The upper half of a housing round a drone's motor. Origin: the motor's axis, at the height of the arm's axis. Angles count from the arm's outward direction.

The lower half meets yours at z = 0. It is 95 mm across with a 2 mm wall, and has a half-round neck, 34.4 mm outside, that follows the 30 mm arm tube inward to x = -56. Three 2.9 mm thread-forming screws come up from it at a radius of 39.5 mm, at 0°, 130° and 230°. They clamp your part down on faces at z = 9, and their tips reach z = 17.

The motor's rotor, 68.6 mm across, spins from z = 16 upward at up to 6,290 rpm, and cooling air leaves round it. The propeller turns at z = 45. The cowl bears only wash and handling, in rain, sun and crop chemicals. Plan for 1,600 a year.

At 1,600 a year a small mould is worth making. Glass-filled nylon, PA6-GF30, stays stiff beside a warm motor in a 2 mm wall.

The shell rises 26 mm and curves in from 95 mm at the joint to 76 mm at the top, well below the propeller. It opens straight from the mould: the skin starts with 2° of draft, and the bosses have 1°.

The opening is 71.5 mm, which leaves 1.45 mm round the rotor. That is enough for tolerance and for the air to leave, yet keeps large debris out.

Three bosses hang from the top to z = 9. Each has a 2.5 mm pilot, 10 mm deep, so the screws enter by 8 mm and never bottom. The last 2.3 mm is their point, which leaves 5.7 mm of full thread, about twice the screw's diameter and enough for wash and handling. They are slim, 6.6 mm, because they must fit between rotor and skin, so a rib ties each one to the wall. The half-round neck has a 30.4 mm bore, a loose fit on the tube.

CAD program (CadQuery, mm):

```python
"""Pod cowl."""

import math
import cadquery as cq

SEAT_Z = 9
POD_D, POD_TOP, POD_RIM_D, POD_WALL, POD_OPENING = 95, 26, 76, 2, 71.5
NECK_D, NECK_X, NECK_BORE = 34.4, -56, 30.4
POD_SCREW_R = 39.5
POD_SCREW_ANGLES = (0, 130, 230)
DRAFT = 1


def tan(angle):
    return math.tan(math.radians(angle))


def polar(r, angle):
    """The point r along a direction."""
    return r * math.cos(math.radians(angle)), r * math.sin(math.radians(angle))


def pod_half(inset, reach=0):
    """The solid of the pod above the arm's axis, inset from its skin; reach runs its neck on past its end, toward -x."""
    # The skin's arc leaves the widest point at 2 degrees of draft and ends at the rim
    c, s = polar(1, 2)
    run = (POD_D - POD_RIM_D) / 2
    radius = (run**2 + POD_TOP**2) / (2 * (run * c - POD_TOP * s))
    center_x, center_z = POD_D / 2 - radius * c, -radius * s

    def skin(z):
        return center_x + math.sqrt((radius - inset) ** 2 - (z - center_z) ** 2), z

    high = POD_TOP - inset
    half = (
        cq.Workplane("XZ")
        .lineTo(*skin(0))
        .threePointArc(skin(high / 2), skin(high))
        .lineTo(0, high)
        .close()
        .revolve(360, (0, 0, 0), (0, 1, 0))
    )
    neck = NECK_D / 2 - (NECK_D - NECK_BORE) / 2 * inset / POD_WALL
    half = half.union(
        cq.Workplane("YZ", origin=(-POD_OPENING / 4, 0, 0))
        .moveTo(neck, 0)
        .threePointArc((0, neck), (-neck, 0))
        .close()
        .extrude(NECK_X + POD_OPENING / 4 - reach)
    )
    if not reach:
        # The neck's end leans back by 2 degrees
        half = half.cut(
            cq.Workplane("XZ")
            .polyline([
                (NECK_X, 0),
                (NECK_X + POD_TOP * tan(2), POD_TOP),
                (NECK_X - 1, POD_TOP),
                (NECK_X - 1, 0),
            ])
            .close()
            .extrude(NECK_D, both=True)
        )
    return half


POD_SCREWS = [polar(POD_SCREW_R, angle) for angle in POD_SCREW_ANGLES]


def cone(d, z0, z1):
    """A drafted post, d across at z0, that narrows toward z1."""
    height = abs(z1 - z0)
    return cq.Solid.makeCone(
        d / 2,
        d / 2 - height * tan(DRAFT),
        height,
        cq.Vector(0, 0, z0),
        cq.Vector(0, 0, 1 if z1 > z0 else -1),
    )


def pod_boss(d, z0, z1):
    """A screw boss from the shell's roof at z0 down to z1, tied to the wall by a rib."""
    return (
        cq.Workplane("XY", origin=(POD_SCREW_R + 5, 0, z0))
        .rect(10, d / 2)
        .extrude(z1 - z0, taper=DRAFT)
        .union(cq.Workplane(obj=cone(d, z0, z1)).translate((POD_SCREW_R, 0, 0)))
        .intersect(pod_half(POD_WALL / 2))
    )


cowl = pod_half(0).cut(pod_half(POD_WALL, 5))

boss = pod_boss(6.6, POD_TOP, SEAT_Z)
for angle in POD_SCREW_ANGLES:
    cowl = cowl.union(boss.rotate((0, 0, 0), (0, 0, 1), angle))

cowl = cowl.cut(cq.Workplane("XY").cylinder(POD_D, POD_OPENING / 2))

pilot = cone(2.5, SEAT_Z, SEAT_Z + 10)
cowl = cowl.cut(
    cq.Workplane("XY").pushPoints(POD_SCREWS).eachpoint(lambda loc: pilot.moved(loc))
)

result = cowl
```
